The lifting pad of a hospital robot needs a top that touches the carts. Carts will scuff it, staff will wipe it with disinfectant, and the owner wants to change it without tools. Under it lie the screws that have to be undone for every larger repair.

It rests on an aluminium plate, 259 × 479 with 30.5 mm corners and 9.5 thick. Datum is that plate's upper face. Four magnets, 15 mm across, sit in 15.3 mm holes in the plate at ±100 and ±205 from its middle, their upper faces 1.6 below datum; a 12 mm steel ring, 1.6 thick, can be fixed above each. Round the plate's underside runs a rubber safety edge, 268 × 488 outside, its upper face 9.5 below datum; it must stay free to work. An inductive sensor ends 0.5 below datum and has to detect the cart's steel underside within 8 mm.

The cart brings 300 kg down and 450 N sideways in a stop. 500 a year.

The sensor rules out metal and limits thickness. A 3 mm plastic top puts the cart 3.5 mm from the sensor, less than half its range. PC-ABS takes scuffs and wiping, and at this volume a shallow tray is thermoformed in a hollow tool, which gives the outside its clean shape.

Weight is no problem: the plate backs the cover all over, so the plastic is only squeezed. The sideways 450 N is only 0.15 of the 2943 N that the cart brings down, and dry plastic on aluminium holds about 0.3. But a wet flat sheet, or one that is knocked with no cart on it, would shift until its rings struck the sides of the magnets' holes, and then hang on their glue alone, so the cover has a rim that reaches down round the plate. Inside it is about 261.4 × 481.4 at the top, 1.2 mm clear of the plate on each side, so it drops on easily. The rings have 1.65 mm round them in their holes, so the rim meets the plate first and spares their glue.

Outside it is 268 × 488, flush with the safety edge. The rim is trimmed level at 12 mm overall height and ends about 0.5 mm above the rubber, which leaves the edge free. The sides lean about 1.5 degrees for release, and the upper edge is rounded with 4 mm. There are no holes; steel rings glued inside meet the magnets.

CAD program (FreeCAD, mm):

```python
"""Pad cover. The datum, the plate's upper face, lies at z = 328."""

import FreeCAD as App
import Part
from FreeCAD import Vector

PAD_TOP = 331
WALL = 3
PAD_W, PAD_L, PAD_R, PAD_Z = 268, 488, 35, 319


def block(x0, x1, y0, y1, z0, z1):
    return Part.makeBox(abs(x1 - x0), abs(y1 - y0), abs(z1 - z0), Vector(min(x0, x1), min(y0, y1), min(z0, z1)))


def rounded_rect(w, l, r, z):
    x, y = w / 2 - r, l / 2 - r
    corners = [(x, y, 0), (-x, y, 90), (-x, -y, 180), (x, -y, 270)]
    arcs = [Part.makeCircle(r, Vector(cx, cy, z), Vector(0, 0, 1), a, a + 90) for cx, cy, a in corners]
    edges = []
    for arc, following in zip(arcs, arcs[1:] + arcs[:1]):
        edges += [arc, Part.makeLine(arc.Vertexes[-1].Point, following.Vertexes[0].Point)]
    return Part.Wire(edges)


def cushion(w, l, r, *rows):
    """A solid through rounded rectangles; a row is (inset, z)."""
    return Part.makeLoft([rounded_rect(w - 2 * i, l - 2 * i, r - i, z) for i, z in rows], True, True)


def pad_body(wall=0.0):
    top = PAD_TOP - wall
    pad = cushion(PAD_W, PAD_L, PAD_R, (wall - 0.3, PAD_Z - 10), (wall + 0.3, top))
    return pad.makeFillet(4 - wall, [e for e in pad.Edges if e.CenterOfMass.z > top - 0.01])


cover = pad_body()
cover = cover.cut([pad_body(WALL), block(-200, 200, -300, 300, 250, PAD_Z)])

result = cover
Part.show(result)
```
